Two dark "eyes" give the front of a toy-like camera drone its face. Nothing shines or looks through them; each covers a hole in the body.
- The seat is a flat facet of the 1.2 mm body wall. The hole is 5 mm across and runs at about 31.5° to the facet's normal, so it shows as an oval 5 × 5.9 mm.
- From the hole's centre, measured on the facet, there is 6 mm of room to either side and 9 mm up and down.
- It must look glossy and deep, and must not catch on a sleeve or the lining of a bag.
- It is fitted from outside, with no access from behind.
- Make 60,000 a year, two for each drone; one form should serve both sides.

A glossy, deep-looking eye points to tinted polycarbonate, injection moulded.

The outline is a slot 15 × 8.5 mm. It covers the oval hole with more than 1 mm to spare on every side and stays within the room on the facet. Being symmetrical, it fits left and right from one mould.

The face is part of a sphere of 32 mm radius, 1.8 mm high in the middle and, before its rim is rounded, about 0.9 mm at the ends. The sides lean by 3°, which releases the part from the mould but does little for cloth. Left sharp, the rim would stand 1.5 mm high along the straight sides, nearly upright, and could catch on a sleeve. So it has a radius of 0.8 mm all round; below that no more than 0.9 mm of the side stays upright, with no sharp edge for cloth to hook on.

The flat back is glued to the facet, since nothing can be reached from behind. A peg 2.6 mm across and 1.2 mm long drops into the slanting hole with room to spare. It guides the lens roughly to its place; the final position is set by hand or by a fixture while the glue is wet. A solid peg would be thicker than the 1.8 mm face before it; the plastic would be 3 mm deep there and leave a sink mark in the middle of the gloss. So the peg is cored from its tip, with a hole 1.4 mm across and 1.2 mm deep, which leaves a wall of about 0.6 mm, a third of the face's thickness.

The part in build123d (millimetres):

```python
"""Cheek lens."""

import math
from build123d import *

RIB_DRAFT = 0.5
EYE_SIZE = (8.5, 15)
EYE_HEIGHT = 1.8
EYE_DOME = 32
EYE_RIM = 0.8  # radius that lets cloth slide over


def post(x, y, root, tip, d, draft=RIB_DRAFT):
    """A round boss or core pin, d across at its root and narrowing towards its tip."""
    h, plane = abs(tip - root), Plane((x, y, root), z_dir=(0, 0, math.copysign(1, tip - root)))
    return Solid.make_cone(d / 2, d / 2 - h * math.tan(math.radians(draft)), h, plane) if draft else Solid.make_cylinder(d / 2, h, plane)


with BuildPart() as lens:
    with BuildSketch():
        SlotOverall(EYE_SIZE[1], EYE_SIZE[0], rotation=90)
    extrude(amount=EYE_HEIGHT + 1, taper=3)
    with Locations((0, 0, EYE_HEIGHT - EYE_DOME)):
        Sphere(EYE_DOME, rotation=(0, 90, 0), mode=Mode.INTERSECT)
    fillet(lens.faces().filter_by(GeomType.SPHERE)[0].edges(), EYE_RIM)
    add(post(0, 0, 0, -1.2, 2.6, 3))
    add(post(0, 0, -1.2, 0, 1.4), mode=Mode.SUBTRACT)  # cored, against a sink mark in the face

result = lens.part
```
